This piece carries a bent torch neck and passes it 350 A, argon and the welding wire. x runs along the torch's axis from the wrist's centre.

Behind is a cable union: an M16 × 1.5 male thread, 13 long, shoulder at x = 166, its nose sealing at 186. An insulating plate with a 22 mm hole lies from 168 to 178; three M3 screws come through it on a 31 circle, with a 3 mm dowel. In front comes the neck: an 18 mm shank from x = 210, sealed at its end by a 10 × 2 O-ring, with a slot for a 3 mm pin at 216, a shoulder at 234 and an M28 × 1.5 union nut from 228.

The housing round it is 44 inside, narrowing to 33 from x = 215 to 223. In a crash the neck tips 4° in there, at 9.4 N m. 400 a year.

Current comes first, and there are threads at both ends, so it is brass C360, turned. The thinnest ring, between the M16 thread and the 22 mm spigot, has about 180 mm²: 2 A/mm² at 350 A. An epoxy coat insulates the flange and the waist. The spigot, with only 0.04 mm of play in the plate, the threads, the bores and the end faces that pass the current stay bare.

The rear takes the union's thread, then a flat floor at x = 186 for its seal. From there an 8 mm way leads wire and gas on. The front bore fits the 18 mm shank, with a groove for the O-ring at its floor.

A flange 38 across and 8 thick sits on the plate at x = 178. It holds the three M3 threads and the dowel, and clears the housing by 3.

The waist is 26 across, which leaves 3.5 mm round it in the narrow part, enough for the neck to tip. A 3 mm pin at x = 216 clocks the bent neck, so a new one points the same way. The M28 thread ends at the front face, 234.

CAD program (build123d, mm):

```python
"""Neck holder. z is the brief's x: it runs forward along the torch's axis from the wrist's centre, so the part begins at z = 166."""

import math
from build123d import *

PITCH = {3: 0.5, 4: 0.7, 5: 0.8, 6: 1, 8: 1.25, 10: 1.5}
POINT = 0.182
LEAD_IN = 0.5
PLAY = 0.04
CORD = 2
GLAND = 1.6
NUT_FROM = 227
SENSOR_FACE = 178
HOLDER, HOLDER_WAIST, HOLDER_SPIGOT, HOLDER_FLANGE, HOLDER_PCD, HOLDER_X, HOLDER_END = 28, 26, 22, 38, 31, 166, 234
SHANK, SHANK_X, KEY_X, GAS_RING, TERMINAL_FLOOR = 18, 210, 216, 10, 20


def facing(z, x):
    return lambda *at: Location(Plane(at, x_dir=x, z_dir=z))


top = facing((0, 0, 1), (1, 0, 0))
front = facing((1, 0, 0), (0, 1, 0))
FLIP = Rot(180, 0, 0)


def polar(radius, angle):
    return radius * math.cos(math.radians(angle)), radius * math.sin(math.radians(angle))


def bolt_circle(face, pcd, count, start=0):
    return [face * Pos(*polar(pcd / 2, start + 360 * k / count)) for k in range(count)]


def broken(profile):
    """A half section (r, z), with the corners that carry a third number chamfered by it."""
    points = []
    for k, (r, z, *edge) in enumerate(profile):
        for other in (profile[k - 1], profile[(k + 1) % len(profile)]) if edge else ():
            step = edge[0] / math.dist((r, z), other[:2])
            points.append((r + (other[0] - r) * step, z + (other[1] - z) * step))
        points += [] if edge else [(r, z)]
    return points


def outline(points, radius=0):
    """A polygon with rounded corners; a third number gives a corner its own radius."""
    area = sum(a[0] * b[1] - a[1] * b[0] for a, b in zip(points, points[1:] + points[:1]))
    with BuildSketch() as sketch:
        Polygon(*[p[:2] for p in points][:: 1 if area > 0 else -1], align=None)
        for x, y, *own in points:
            if own or radius:
                fillet(sketch.vertices().sort_by_distance((x, y, 0))[0], own[0] if own else radius)
    return sketch.sketch


def section(profile):
    return Plane.XZ * outline(broken(profile))


def spun(profile):
    with BuildPart() as solid:
        revolve(section(profile), Axis.Z)
    return solid.part


def place(solid, places, mode=Mode.ADD):
    with Locations(*places):
        add(solid, mode=mode)


def cut(solid, places):
    place(solid, places, Mode.SUBTRACT)


TREE = []


def machined(kind, solid, places, **sizes):
    TREE.extend((kind, at, sizes) for at in places)
    cut(solid, places)


def blind(d, depth, core, deep, point=POINT):
    return spun([(0, -deep - point * core), (core / 2, -deep), (core / 2, -depth), (d / 2, -depth), (d / 2, 0.01), (0, 0.01)])


def tapped_through(places, d, depth, pitch=None):
    machined("tapped through", spun([(0, -depth), (d / 2, -depth), (d / 2, 0.01), (0, 0.01)]), places, d=d, depth=depth, pitch=pitch or PITCH[d])


def dowelled(places, d, depth, fit=-0.02):
    machined("dowelled", blind(d + fit, depth, d - 0.2, depth + 1), places, d=d + fit, depth=depth, core=d - 0.2)


NECK_HOLDER = [(8, HOLDER_X), (HOLDER_SPIGOT / 2 - PLAY / 2, HOLDER_X, 0.3), (HOLDER_SPIGOT / 2 - PLAY / 2, SENSOR_FACE), (HOLDER_FLANGE / 2, SENSOR_FACE, 0.5), (HOLDER_FLANGE / 2, SENSOR_FACE + 8, 0.5), (HOLDER_WAIST / 2, SENSOR_FACE + 8),
               (HOLDER_WAIST / 2, NUT_FROM + 1), (HOLDER / 2, NUT_FROM + 1), (HOLDER / 2, HOLDER_END, 1), (SHANK / 2, HOLDER_END, LEAD_IN), (SHANK / 2, SHANK_X - 0.2), (GAS_RING / 2 + CORD, SHANK_X - 0.2), (GAS_RING / 2 + CORD, SHANK_X - GLAND),
               (4, SHANK_X - GLAND), (4, HOLDER_X + TERMINAL_FLOOR), (7.25, HOLDER_X + TERMINAL_FLOOR), (7.25, HOLDER_X + 16), (8, HOLDER_X + 16)]
HOLDER_SCREWS, HOLDER_DOWEL = bolt_circle(top(0, 0, SENSOR_FACE), HOLDER_PCD, 3, 30), Pos(0, HOLDER_PCD / 2, SENSOR_FACE)

with BuildPart() as holder:
    revolve(section(NECK_HOLDER), Axis.Z)
    dowelled([front(HOLDER_WAIST / 2, 0, KEY_X)], 3, 6)
    tapped_through([at * FLIP for at in HOLDER_SCREWS], 3, 8)
    dowelled([HOLDER_DOWEL * FLIP], 3, 5)

result = holder.part
```
